In a variable-pitch rotor head, a small crosspiece spins with the rotor and slides up and down. Two links carry its movement to the blades. Datum: the level of the links' pins, on the rotor's axis.

- It sits on a brass sleeve, 7 mm outside, that ends at +2.2. The sleeve has a groove 6.6 mm in diameter and 1.2 mm wide, centred at 0.
- Below it, the inner ring of a 7 × 11 mm bearing has its upper face at -5.25. The yoke must hold this ring down.
- Links: 2 mm thick, with eyes 4.4 mm across. They swing on level 1.5 × 6 mm dowels, 11.5 mm each side of the axis and square to the line between them.
- Up to 25 N along the axis in either direction, reversing constantly, at up to 6,000 rpm.
- No looseness on the sleeve or on the dowels.
- It goes on without tools or glue. 6,000 a year.

Fitting without tools or glue suggests a snap, and a snap wants a springy plastic. I mould the yoke in acetal.

The bore is 6.94 mm, a light press on the 7 mm sleeve, with a bead of 6.66 mm that drops into the groove. Pushing it on stretches the bead by about 5 %, once. Seated, it overlaps the sleeve by 0.17 mm all round, and 25 N over that ledge is about 7 MPa. Upward force doesn't use the bead at all: it comes through a nose that reaches down to the bearing's inner ring.

The arm is 6 mm wide, as long as the dowels, and 4.4 mm thick. Each end is a fork with a 2.2 mm slot for the 2 mm link, leaving cheeks of 1.9 mm. The dowel holes are drilled and reamed after moulding, to 1.48 mm, so the pins sit tight in the yoke and only the links turn.

The model, in OpenSCAD:

```openscad
// Yoke. Origin at the level of its pins; its nose bears on the upper bearing's inner ring.

$fn = 96;

SEAT_LEAD = 0.3;
SEAT_TIGHT = 0.06;
PIN_TIGHT = 0.02;  // and a reamed hole in plastic this much under its dowel
YOKE_RISE = 9;
SLEEVE_D = 7;
SLEEVE_FLANGE_D = 8.4;
SLEEVE_GROOVE_W = 1.2;
YOKE_BEAD_D = 6.66;
RING_HALF = 3.75;
YOKE_R = 5.2;
YOKE_T = 4.4;
YOKE_W = 6;
YOKE_PIN_Y = 11.5;
YOKE_PIN_D = 1.5;  // dowel ISO 2338
LINK_T = 2;
LINK_EYE_R = 2.2;

CORNER_R = 1;
eps = 0.01;

drilled = true;

module arms() {
    linear_extrude(YOKE_T, center = true)
        difference() {
            union() {
                circle(YOKE_R);
                offset(r = CORNER_R)
                    square([YOKE_W - 2 * CORNER_R, 2 * (YOKE_PIN_Y + LINK_EYE_R - CORNER_R)], center = true);
            }
            for (side = [1, -1])
                translate([0, side * YOKE_PIN_Y])
                    square([LINK_T + 0.2, 2 * LINK_EYE_R + 2], center = true);
        }
}

module nose() {
    rotate_extrude()
        polygon([
            [0, 0],
            [YOKE_R - 0.2, 0],
            [YOKE_R - 0.2, -YOKE_T / 2],
            [SLEEVE_FLANGE_D / 2 + 0.1, RING_HALF - YOKE_RISE],
            [0, RING_HALF - YOKE_RISE]
        ]);
}

// The sleeve's seat, with the bead that snaps into its groove.
module sleeve_seat() {
    seat = (SLEEVE_D - SEAT_TIGHT) / 2;
    bead = YOKE_BEAD_D / 2;
    rotate_extrude()
        polygon([
            [0, -YOKE_RISE],
            [seat, -YOKE_RISE],
            [seat, -0.5],
            [bead, -0.1],
            [bead, SLEEVE_GROOVE_W / 2],
            [seat, SLEEVE_GROOVE_W / 2],
            [seat, YOKE_T],
            [0, YOKE_T]
        ]);
}

// A pin's hole along x, with the chamfer at its mouth on the +x side.
module pin_hole() {
    r = (YOKE_PIN_D - PIN_TIGHT) / 2;
    rotate([0, 90, 0])
        rotate_extrude()
            polygon([
                [0, -YOKE_W / 2 - eps],
                [r, -YOKE_W / 2 - eps],
                [r, YOKE_W / 2 - SEAT_LEAD],
                [r + SEAT_LEAD + eps, YOKE_W / 2 + eps],
                [0, YOKE_W / 2 + eps]
            ]);
}

difference() {
    union() {
        arms();
        nose();
    }
    sleeve_seat();
    if (drilled)
        for (side = [1, -1])
            translate([0, side * YOKE_PIN_Y, 0])
                pin_hole();
}
```
